- Compound gear in a robot vacuum's wheel drive, between a small driving pinion and the output wheel; 120,000 a year.
- Driven by: 12 teeth, module 0.6, profile shift +0.25, 13.2 mm away.
- Drives: 30 teeth, module 0.8, shift −0.25, 16.8 mm away. Pressure angle 20° for both.
- Turns on a fixed 2 mm steel pin between two boss faces 9.4 apart.
- Heights from the lower face: driving pinion −0.6 to 3.7, output wheel 4.1 to 9.1.
- The output wheel turns at 87 rpm and takes 0.3 N·m at its peak, 0.13 in steady running.
- Closed case, greased once, some fine dust; it should run quietly.

The centre distances leave 32 teeth for the wheel and 12 for the pinion. Both come in one acetal moulding, which runs quietly on steel and needs no joint between the two gears.

At the peak this gear carries 0.3 / 2.5 = 0.12 N·m. That puts 25 N on the pinion's teeth and 12.5 N on the wheel's. Over 5 mm of shared width, with a form factor of about 0.3, the pinion sees 25 / (5 × 0.8 × 0.3) = 21 MPa, and 9 MPa in steady running.

The wheel is 3.2 wide and passes 0.7 below the output wheel. The pinion is 5.8 long and covers its mate at both ends when it runs midway between the bosses; down on the lower one it stops 0.1 short of the mate's top, and 4.9 mm of shared width still gives 21 MPa. Overall length is 9.0, which leaves 0.4 of end play. The pinion's shift of +0.25 thickens its roots, and the wheel's −0.25 keeps the centre distance.

A ring 1.2 deep in the wheel's underside leaves a 2 mm web, so it shrinks evenly. The bore is 2.15.

The model, in FreeCAD:

```python
"""Third gear. z = 0 is the gear case's outside face under the gear; the lower boss face lies at z = 10.2, the gear's underside at 10.4."""

import FreeCAD as App
import Part
from FreeCAD import Vector
from math import acos, cos, degrees, pi, radians, sin, tan

LEAD_IN = 0.3  # least chamfer on bores and shafts
STAGES = [(0.5, 12, 36), (0.5, 12, 36), (0.6, 12, 32), (0.8, 12, 30)]  # module, pinion, wheel: 60 to 1
PRESSURE, SHIFT, BACKLASH = 20, 0.25, 0.05
GEAR_Z = [(3, 6, 10), (6.6, 9.6, 13.9), (10.4, 13.6, 19.4)]  # under the wheel, over it, over the pinion
GEAR_PIN = (2, 16)


def polar(r, angle):
    return Vector(r * cos(radians(angle)), r * sin(radians(angle)), 0)


def pad(face, start, end):
    """Extrudes a face from start to end along z."""
    return face.translated(Vector(0, 0, start)).extrude(Vector(0, 0, end - start))


def bore(d, mouth, end, cone=LEAD_IN):
    """Straight hole for a pin or shaft, with a lead-in."""
    lead_in = Part.makeCone(d / 2 + cone, d / 2, cone, Vector(0, 0, mouth))
    hole = Part.makeCylinder(d / 2, end - mouth - cone, Vector(0, 0, mouth + cone))
    return lead_in.fuse(hole)


def teeth(module, count, shift, first):
    """Involute spur teeth; the first one points to this many pitches from +x."""
    alpha, pitch = radians(PRESSURE), module * count / 2
    base, tip, root = pitch * cos(alpha), pitch + module * (1 + shift), pitch - module * (1.25 - shift)
    foot = max(base, root)

    def half(r):
        a = acos(min(base / r, 1))
        return degrees((pi / 2 + 2 * shift * tan(alpha) - BACKLASH / module) / count + tan(alpha) - alpha - tan(a) + a)

    flank, edges = (foot, (foot + tip) / 2, tip), []
    for k in range(count):
        at, step = (k + first) * 360 / count, 360 / count
        rising = [polar(r, at - half(r)) for r in flank]
        falling = [polar(r, at + half(r)) for r in reversed(flank)]
        root_start, root_end = polar(root, at + half(foot)), polar(root, at + step - half(foot))
        if foot > root:
            edges.append(Part.LineSegment(polar(root, at - half(foot)), rising[0]).toShape())
        edges.append(Part.Arc(*rising).toShape())
        edges.append(Part.LineSegment(rising[-1], falling[0]).toShape())
        edges.append(Part.Arc(*falling).toShape())
        if foot > root:
            edges.append(Part.LineSegment(falling[-1], root_start).toShape())
        edges.append(Part.LineSegment(root_start, root_end).toShape())
    return Part.Face(Part.Wire(edges))


k = 2

(module, _, count), (next_module, next_count, _), (under, middle, top) = STAGES[k], STAGES[k + 1], GEAR_Z[k]

wheel = pad(teeth(module, count, -SHIFT, 0.5), under, middle)
pinion = pad(teeth(next_module, next_count, SHIFT, 0), middle, top)
part = wheel.fuse(pinion).removeSplitter()
part = part.cut(bore(GEAR_PIN[0] + 0.15, under, top))

outer = Part.makeCone(module * count / 2 - 2.2, module * count / 2 - 2.4, 1.2, Vector(0, 0, under))
inner = Part.makeCone(2.4, 2.6, 1.2, Vector(0, 0, under))
part = part.cut(outer.cut(inner))

result = part.removeSplitter()
Part.show(result)
```
